Floating outer cover of a robot mower; moves 6 mm every way when bumped. Datum: x left, y rearward, z up; axle at (0, 0, 95).
- Wheels: radius 95, x 115 to 153.
- Four post sockets: seats at z 172, (±40, −204), (±58, 95); 2.9 mm screws 16 either side in x.
- Chassis bollard: 12 across at (0, −208), top z 178; it ends the travel. Knock 85 N.
- Two 8 × 3 magnets: (±48, −168), z 176.
- Console and stop button: x ±63, y −148 to 70, up to z 212; hands reach them from above.
- Coloured skirt and trims join at z 95, at the nose z 109. 3.5 mm screws from below: (±141, −135, 100), (±136, −215, 134), (±108, −290, 108), (±67, −305, 108), (±101, 117, 137), (±126, 112, 139). The trims' tongues, 9 × 2.4 and 5 high, stand up from the joint at (±89, 127.2), (±113, 123.6).
- Nose funnel: 76 wide, z 135 to 163, seat y −299, screws (±34, 149.5).
- Hand grip at the tail, 104 wide.
- Chassis rim under the cover: x ±105, y −288 to 118, corner radius 36, z 120 to 130; its screw ears stand out 10 mm more.
- Sun, rain; 20,000 a year.

The cover lives in the sun, so it is ASA, injection moulded with a 3.4 mm wall. It ends at the colour joint, and all screws go in from below or from inside, so none shows.

Everything that the shell passes needs its 6 mm of travel and more. The wheel arches have a radius of 110 mm, which leaves 9 mm to the wheel after a bump. The web behind each wheel comes closer: it stands 7.2 mm from the tread, which leaves 1.2 mm when the shell is pushed fully forward. A bevelled well surrounds the console and button and keeps them open to the hand. The tail is cut away over the grip.

A ring under the roof, 24 mm inside, surrounds the 12 mm bollard, so the shell stops after 6 mm whichever way it is pushed. A slanting push from behind brings the fins at x ±89, which hold the trims' tongues, toward the rounded corners of the chassis rim. Their front edges therefore lie at y 120, 6.8 mm from the rim; at y 118 they would stand only 5.1 mm from it and strike it 0.9 mm too early. This leaves 5 mm of fin ahead of each tongue. The socket and magnet seats are bosses moulded with the roof.

The arches run out at 3°, where the mould's halves shut on each other, so they need no slides. Only the nose opening needs one. A web behind each wheel keeps its dirt off the rear trim's screws.

The part in FreeCAD (millimetres):

```python
"""Shell."""

import math
import FreeCAD as App
import Part
from FreeCAD import Vector

AXLE_Z = 95
SMALL, LARGE = 2.9, 3.5  # thread-forming screws
PILOT = {SMALL: 2.3, LARGE: 2.8}
BOSS = {SMALL: 6.2, LARGE: 7.4}


def tan(degrees):
    return math.tan(math.radians(degrees))


def polar(r, degrees):
    return r * math.cos(math.radians(degrees)), r * math.sin(math.radians(degrees))


def both(*points):
    """Each point, and its twin on the other side."""
    return [(side * p[0], *p[1:]) for p in points for side in (1, -1)]


def polygon(points):
    """A closed wire of straight lines."""
    corners = [Vector(*p) for p in points]
    return Part.makePolygon(corners + corners[:1])


def peg(d, root, tip, draft=1.0):
    """A round boss or core pin, d across at its tip and wider toward its root."""
    height = abs(tip - root)
    wide = d / 2 + height * tan(draft)
    if tip > root:
        return Part.makeCone(wide, d / 2, height, Vector(0, 0, root))
    return Part.makeCone(d / 2, wide, height, Vector(0, 0, tip))


def pilot(screw, mouth, floor):
    """The cored hole for a thread-forming screw, with its lead-in."""
    way, r = math.copysign(1, floor - mouth), PILOT[screw] / 2 + 0.04
    return turned([(0, mouth), (r + 0.4, mouth), (r, mouth + way * 0.5), (r - abs(floor - mouth) * tan(0.6), floor), (0, floor)])


def turned(profile):
    """The solid of revolution of an outline of (radius, height)."""
    return Part.Face(polygon([(r, 0, z) for r, z in profile])).revolve(Vector(0, 0, 0), Vector(0, 0, 1), 360)


def frame(x0, x1, y0, y1, z, grow=0.0):
    """A level rectangle, grown all round."""
    x0, x1, y0, y1 = x0 - grow, x1 + grow, y0 - grow, y1 + grow
    return polygon([(x0, y0, z), (x1, y0, z), (x1, y1, z), (x0, y1, z)])


def pad(x0, x1, y0, y1, root, tip, draft=1.0):
    """A block with these sizes at its root, and narrower toward its tip."""
    return Part.makeLoft([frame(x0, x1, y0, y1, root), frame(x0, x1, y0, y1, tip, -abs(tip - root) * tan(draft))], True, True)


def rib(a, b, thick, root, tip, draft=0.6):
    run = Vector(*b) - Vector(*a)
    block = pad(0, run.Length, -thick / 2, thick / 2, root, tip, draft)
    return block.rotated(Vector(0, 0, 0), Vector(0, 0, 1), math.degrees(math.atan2(run.y, run.x))).translated(Vector(*a))


def prism(points, way):
    return Part.Face(polygon(points)).extrude(Vector(*way))


def put(shape, places):
    """A copy of a feature at each of the places."""
    return [shape.translated(Vector(*p)) for p in places]


FULL = None  # a corner that is blended over the whole of its two sides


def blended(points, blends):
    """A closed outline; each corner is blended over the length given for it."""
    count, edges = len(points), []

    def foot(k, m):
        mine, other, side = blends[k % count], blends[m % count], points[m % count] - points[k % count]
        if mine is FULL:
            return points[k % count] + side / 2 if other is FULL else foot(m, k)
        return points[k % count] + side * min(mine / side.Length, 0.45)

    for k in range(count):
        if blends[k] != 0:
            curve = Part.BezierCurve()
            curve.setPoles([foot(k, k - 1), points[k], foot(k, k + 1)])
            edges.append(curve.toShape())
        if FULL not in (blends[k], blends[(k + 1) % count]):
            edges.append(Part.makeLine(foot(k, k + 1), foot(k + 1, k)))
    return Part.Wire(edges)


def facing(points):
    return sum((a.cross(b) for a, b in zip(points, points[1:] + points[:1])), Vector()).normalize()


def faired(cage, between=3):
    """More sections, on fair curves through the given ones."""
    last = len(cage) - 1
    rails = []
    for points in zip(*cage):
        rail = Part.BSplineCurve()
        rail.interpolate(Points=list(points), Parameters=[float(k) for k in range(last + 1)])
        rails.append(rail)
    return [[rail.value(k / between) for rail in rails] for k in range(last * between + 1)]


def sculpt(sections, blends, wall=0.0, ruled=False):
    """The solid through the sections, less a wall all round (a negative wall lets it grow). The end sections are flat."""
    cage = [[Vector(*p) for p in row] for row in sections]
    if not ruled:
        cage = faired(cage)
    middle = lambda row: sum(row, Vector()) / len(row)
    hand = math.copysign(1, facing(cage[0]).dot(middle(cage[1]) - middle(cage[0])))
    wires = []
    for i, row in enumerate(cage):
        moved, end = [], i in (0, len(cage) - 1)
        for j, p in enumerate(row):
            runs = [(cage[k + 1][j] - cage[k][j]).normalize() for k in (i - 1, i) if 0 <= k < len(cage) - 1]
            run = sum(runs, Vector())
            a, b = (run.cross(side).normalize() * hand for side in (p - row[j - 1], row[(j + 1) % len(row)] - p))
            step = (a + b) * (wall / (1 + a.dot(b)) * 2 / run.Length if not end else wall / (1 + a.dot(b)))
            if blends[j] is FULL:
                step = step * math.sqrt((1 + a.dot(b)) / 2) ** 0.5
            if end:
                step = step - run * (step.dot(facing(row)) / run.dot(facing(row)))
            moved.append(p + step)
        wires.append(blended(moved, blends))
    return Part.makeLoft(wires, True, ruled, False, 8)


def across(half):
    """The left half of a symmetric outline, and its mirror image; a point on the middle plane counts once."""
    return [*half, *[(-p[0], *p[1:]) for p in half[::-1] if p[0]]]


def pair(shape):
    return [shape, shape.mirror(Vector(0, 0, 0), Vector(1, 0, 0))]


SKIN = 3.4  # wall of shell and skirts
SEAM, NOSE_SEAM = 95, 109  # where grey meets blue
ARCH_R, ARCH_FLARE = 110, 3  # the arches run out at this angle, where the mould's halves shut on each other
PLAN = [(0, -334, 13, 17), (50, -332, 13, 17), (104, -316, 11, 17), (139, -298, 7, 16), (154, -262, 2, 11), (155, -205, 2, 6), (155, -140, 2, 1.5),
        (159, -30, 2, 1.5), (159, 50, 2, 1.5), (145, 124, 2, 2), (90, 134, 2, 2), (0, 136, 2, 2)]
KNUCKLE = 99
DECK = [(-345, 125, 124, 116, 78), (-300, 155, 127, 139, 103), (-265, 170, 130, 151, 120), (-224, 181, 131, 162, 133), (-180, 192, 130, 170, 141), (-135, 199, 129, 176, 144), (-90, 198, 126, 177, 142)]
WAIST = [(-84, 132, 143, 122, 72), (-106, 133, 142, 123, 72), (-128, 135, 139, 125, 72), (-150, 139, 131, 130, 74), (-172, 147, 115, 143, 77), (-196, 149, 109, 146, 79), (-222, 149, 106, 145, 81),
         (-248, 150, 103, 142, 84), (-274, 156, 95, 146, 85)]
HAUNCH = [[(0, 160, 30), (84, 154, 30), (122, 148, 30), (152, 136, 30), (164, 108, 30)],
          [(0, 151, 80), (84, 146, 80), (121, 139, 80), (150, 129, 80), (164, 104, 80)],
          [(0, 138, 129), (84, 132, 129), (120, 127, 130), (148, 119, 128), (164, 99, 121)],
          [(0, 122, 171), (84, 116, 170), (119, 112, 175), (145, 102, 168), (164, 82, 152)],
          [(0, 101, 199), (85, 94, 200), (121, 89, 208), (149, 78, 196), (164, 61, 175)],
          [(0, 55, 200), (88, 52, 201), (125, 48, 216), (152, 42, 210), (164, 35, 192)],
          [(0, 5, 192), (88, 5, 198), (126, 5, 217), (154, 3, 213), (164, 0, 198)],
          [(0, -42, 184), (88, -42, 194), (126, -40, 214), (153, -39, 211), (164, -34, 193)],
          [(0, -88, 176), (86, -86, 188), (124, -84, 208), (150, -80, 200), (164, -65, 175)],
          [(0, -126, 164), (80, -124, 180), (113, -119, 197), (138, -114, 181), (164, -87, 150)],
          [(0, -150, 140), (66, -152, 158), (92, -149, 172), (126, -138, 158), (164, -99, 119)],
          [(0, -160, 90), (60, -164, 100), (84, -164, 108), (120, -150, 102), (164, -102, 82)],
          [(0, -164, 30), (58, -168, 30), (82, -168, 30), (118, -154, 30), (164, -103, 30)]]
SPINE = [[(0, 106, 170), (46, 102, 170), (58, 88, 170), (40, 66, 170)],
         [(0, 99, 203), (57, 92, 202), (77, 88, 188), (50, 62, 171)],
         [(0, 72, 209), (80, 68, 205), (101, 70, 189), (60, 52, 168)],
         [(0, 30, 210), (86, 28, 205), (112, 28, 188), (70, 24, 160)],
         [(0, -22, 211), (86, -22, 205), (114, -22, 187), (70, -22, 155)],
         [(0, -84, 209), (82, -84, 201), (116, -84, 181), (70, -80, 150)],
         [(0, -150, 201), (74, -149, 192), (116, -147, 173), (70, -140, 140)],
         [(0, -220, 189), (64, -218, 181), (108, -214, 158), (66, -205, 125)],
         [(0, -278, 177), (54, -274, 169), (90, -266, 143), (60, -255, 112)],
         [(0, -315, 165), (49, -305, 159), (77, -292, 132), (52, -278, 104)],
         [(0, -335, 140), (44, -324, 137), (73, -304, 119), (48, -286, 94)],
         [(0, -344, 106), (40, -335, 108), (72, -314, 98), (46, -290, 84)],
         [(0, -349, 70), (36, -343, 70), (68, -316, 70), (46, -292, 70)]]
LAMP_RIM = [(48, -265, 165), (130, -267, 149), (136, -284, 138), (131, -297, 100), (100, -314, 100), (65, -326, 100), (36, -331, 121)]
LAMP_FOOT = [(52, -271, 159), (124, -274, 143), (130, -284, 133), (126, -293, 107), (97, -309, 107), (68, -320, 108), (44, -322, 125)]
LAMP_WAY = Vector(0.35, -0.75, 0.55).normalize()
SILL_RIB = [(75, -314, 113, 11), (68.5, -324, 102.5, 5)]  # a wedge across the panel's sill: x, y, height and width of each end
LAMP = [(30, -329, -309, 145, 178), (62, -326, -305, 144, 169), (92, -317, -297, 143, 163), (116, -305, -285, 141, 158), (140, -286, -266, 135, 148)]
WELL = [(0, -167, 195), (44, -164, 194), (72, -134, 195), (81, -70, 202), (82, 0, 205), (78, 62, 205), (56, 86, 205), (0, 88, 206)]
WELL_BEVEL, WELL_FOOT = 7, 181


def inward(ring, k):
    """The level way in, square to a ring at its point k."""
    return Vector(0, 0, 1).cross(Vector(*ring[(k + 1) % len(ring)][:2]) - Vector(*ring[k - 1][:2])).normalize()


def plan_body(wall):
    ring = across(PLAN)
    level = lambda z: [Vector(x, y, z) + inward(ring, k) * ((above if z > KNUCKLE else below) * (z - KNUCKLE) / 100) for k, (x, y, below, above) in enumerate(ring)]
    return sculpt([level(z) for z in (35, KNUCKLE, 230)], [FULL] * len(ring), wall, ruled=True)


def well_body(wall):
    ring = across(WELL)
    level = lambda inset, z: [Vector(x, y, z(lip)) + inward(ring, k) * inset for k, (x, y, lip) in enumerate(ring)]
    foot = WELL_FOOT if wall else WELL_FOOT - 1
    rings = [level(WELL_BEVEL + 1.5, lambda lip: foot), level(WELL_BEVEL, lambda lip: lip - 5), level(-WELL_BEVEL, lambda lip: lip + 5), level(-WELL_BEVEL - 1, lambda lip: 235)]
    return sculpt(rings, [FULL] * len(ring), -wall, ruled=True)


def lamp_recess(wall):
    rim, foot = ([Vector(*p) for p in loop] for loop in (LAMP_RIM, LAMP_FOOT))
    centre = sum(foot, Vector()) / len(foot)
    flat = lambda loop, size, depth: [centre + (p - centre - LAMP_WAY * (p - centre).dot(LAMP_WAY)) * size + LAMP_WAY * depth for p in loop]
    inner, outer = [f + (f - r) * 0.8 for r, f in zip(rim, foot)], [r + (r - f) * 0.8 for r, f in zip(rim, foot)]
    window = sculpt([flat(inner, 0.5, -30), inner, outer, flat(outer, 1.5, 60)], [0, 5, 5, 7, FULL, 6, 0], -wall, ruled=True)
    lamp = sculpt([[(x, face, 80), (x, y, z), (x, -240, back), (x, -240, 80)] for x, face, y, z, back in LAMP], [0, 6, 0, 0], wall)
    return window.cut(lamp).Solids[0]


def shell_body(wall):
    """The shell as one solid; with a wall, the room inside it."""
    deck = sculpt([across([(0, y, top), (x, y, z), (165, y, low), (165, y, 20)]) for y, top, x, z, low in DECK], [FULL, 3, 0, 0, 0, 0, 3], wall)
    waist = sculpt([[(x, y, z), (flank, y, 190), (185, y, 190), (185, y, sill - 8), (166, y, sill)] for y, x, z, flank, sill in WAIST], [2, 0, 0, 0, 0], -wall)
    hub = lambda p: (150, p[1] * 0.3, 30 if p[2] == 30 else 60 + (p[2] - 60) * 0.3)
    haunch = sculpt([across([*row, hub(row[4])]) for row in HAUNCH], [FULL, 10, 5, 3, 0, 0, 0, 0, 3, 5, 10], wall)
    spine = sculpt([across(row) for row in SPINE], [FULL, 2.5, 0, 0, 0, 0, 2.5], wall)
    body = deck.cut(pair(waist) + pair(lamp_recess(wall)))
    body = body.fuse(haunch)
    body = body.fuse(spine)
    body = body.fuse(Part.makeBox(340, 150, 125, Vector(-170, -80, 20)))
    body = body.common(plan_body(wall))
    body = body.cut(well_body(wall))
    return body.Solids[0]


TAIL_GAP, TAIL_GAP_TOP = 62, 148  # opening for the carrying grip
SKIRT_EARS = [(141, -135, 100), (136, -215, 134), (108, -290, 108), (67, -305, 108)]
TRIM_EARS = [(101, 117, 137), (126, 112, 139)]
HOOKS, TONGUE = [(89, 127.2), (113, 123.6)], (9, 2.4, 5)  # tongues of the trims, held by fins of the shell against a knock
LINER_X, LINER_Y = (108, 137), 102.8  # a web behind each wheel keeps its dirt from the trim's screws
POSTS = both((40, -204), (58, 95))
POST_SCREWS, SOCKET_TOP = 16, 172
BUMP = 6  # the shell's travel each way
BOLLARD, BOLLARD_D, BOLLARD_TOP = (0, -208), 12, 178  # it ends that travel, in a ring under the shell
BUMP_MAGNETS, BUMP_MAGNET_Z = both((48, -168)), 176
MAGNET_D, MAGNET_H = 8, 3
SLOT_HALF, SLOT_LOW, SLOT_HIGH = 38, 135, 163
SLOT_SCREWS, SLOT_SEAT, SLOT_TAB = both((34, 149.5)), -299, 2.4


def below_seam():
    """All that lies under the shell's lower edge."""
    step = [(63, SEAM), (39, NOSE_SEAM)]
    nose = prism([(x, -400, z) for x, z in across([*step[::-1], (63, 0)])], (0, 100, 0))
    return Part.makeBox(460, 600, SEAM, Vector(-230, -410, 0)).fuse(nose).removeSplitter()


def wheel_arches():
    y, rise = polar(ARCH_R, ARCH_FLARE)
    z = AXLE_Z + rise
    foot = y + z * tan(ARCH_FLARE)
    arc = Part.Arc(Vector(110, -y, z), Vector(110, 0, AXLE_Z + ARCH_R), Vector(110, y, z)).toShape()
    sides = Part.makePolygon([Vector(110, y, z), Vector(110, foot, 0), Vector(110, -foot, 0), Vector(110, -y, z)])
    return pair(Part.Face(Part.Wire([arc, *sides.Edges])).extrude(Vector(120, 0, 0)))


def tail_gap():
    return prism([(x, 104, z) for x, z in across([(TAIL_GAP - 10, TAIL_GAP_TOP), (TAIL_GAP - 3, TAIL_GAP_TOP - 8), (TAIL_GAP + 5, 0)])], (0, 86, 0))


def slot_ring(y, half, low, high, r):
    return blended([Vector(x, y, z) for x, z in across([(half, high), (half - 1.5, low)])], [r] * 4)


def slot_window(grow=0.0):
    """The surround's outline, narrowing into the nose."""
    return Part.makeLoft([slot_ring(-340, SLOT_HALF + 0.8 + grow, SLOT_LOW - 0.6 - grow, SLOT_HIGH + 3 + grow, 2), slot_ring(SLOT_SEAT, SLOT_HALF + grow, SLOT_LOW - grow, SLOT_HIGH - 3.4 + grow, 2)], True, True)


def sill_rib():
    return Part.makeLoft([polygon([(x + dx, y, z) for dx, z in across([(wide / 6, top), (wide / 2, top - 5)])]) for x, y, top, wide in SILL_RIB], True, True)


def make_shell():
    ears = both(*SKIRT_EARS, *TRIM_EARS)
    sockets = [(x + dx, y) for x, y in POSTS for dx in (-POST_SCREWS, POST_SCREWS)]
    fence = BOLLARD_D + 2 * BUMP - 2 * 23 * tan(1)

    room = shell_body(SKIN)
    room = room.cut(put(peg(BOSS[LARGE] - 0.4, 45, 0, 0.6).cut(pilot(LARGE, 0, 45)), ears))
    room = room.cut(put(peg(BOSS[SMALL], 210, SOCKET_TOP, 0.6).cut(pilot(SMALL, SOCKET_TOP, 210)), sockets))
    room = room.cut(put(peg(MAGNET_D + 3.6, 205, BUMP_MAGNET_Z).cut(magnet_seat(BUMP_MAGNET_Z, 205)), BUMP_MAGNETS))
    room = room.cut(put(peg(fence + 4.4, 200, BOLLARD_TOP - 4).cut(peg(fence, BOLLARD_TOP - 5, BOLLARD_TOP + 23)), [BOLLARD]))
    room = room.cut([rib((x, y - 7.2), (x, 145), 2.6, 168, SEAM + 0.4, 0.5).cut(pad(x - 3, x + 3, y - TONGUE[1] / 2 - 0.25, 150, SEAM, SEAM + TONGUE[2] + 0.5)) for x, y in both(*HOOKS)])  # short enough to miss the chassis rim in a slanting bump
    room = room.cut([pad(x - 5.5, x + 5.5, SLOT_SEAT, SLOT_SEAT + SLOT_TAB, z - 4, 180, -0.5) for x, z in SLOT_SCREWS])

    shell = shell_body(0)
    shell = shell.fuse(pair(sill_rib()))
    shell = shell.cut(room)
    shell = shell.cut([below_seam(), slot_window(0.3)])
    shell = shell.cut([*wheel_arches(), tail_gap()])
    core = shell_body(SKIN / 2)
    shell = shell.fuse([rib(*[(side * x, LINER_Y) for x in LINER_X], 2.8, 190, SEAM + 3, 0.5).common(core) for side in (1, -1)])
    shell = shell.cut([prism([(x + dx, SLOT_SEAT - 0.4, z + dz) for dx, dz in across([(0.9, 1.9), (1.6, 1), (1.8, -5)])], (0, 4, 0)) for x, z in SLOT_SCREWS])
    return shell.Solids[0]


def magnet_seat(mouth, floor):
    r = MAGNET_D / 2 + 0.06  # room for glue
    return turned([(0, mouth), (r + 0.3, mouth), (r, mouth + 0.4), (r, mouth + MAGNET_H), (r - 0.6, mouth + MAGNET_H), (r - 0.6 - (floor - mouth) * tan(1), floor), (0, floor)])


result = make_shell()
Part.show(result)
```
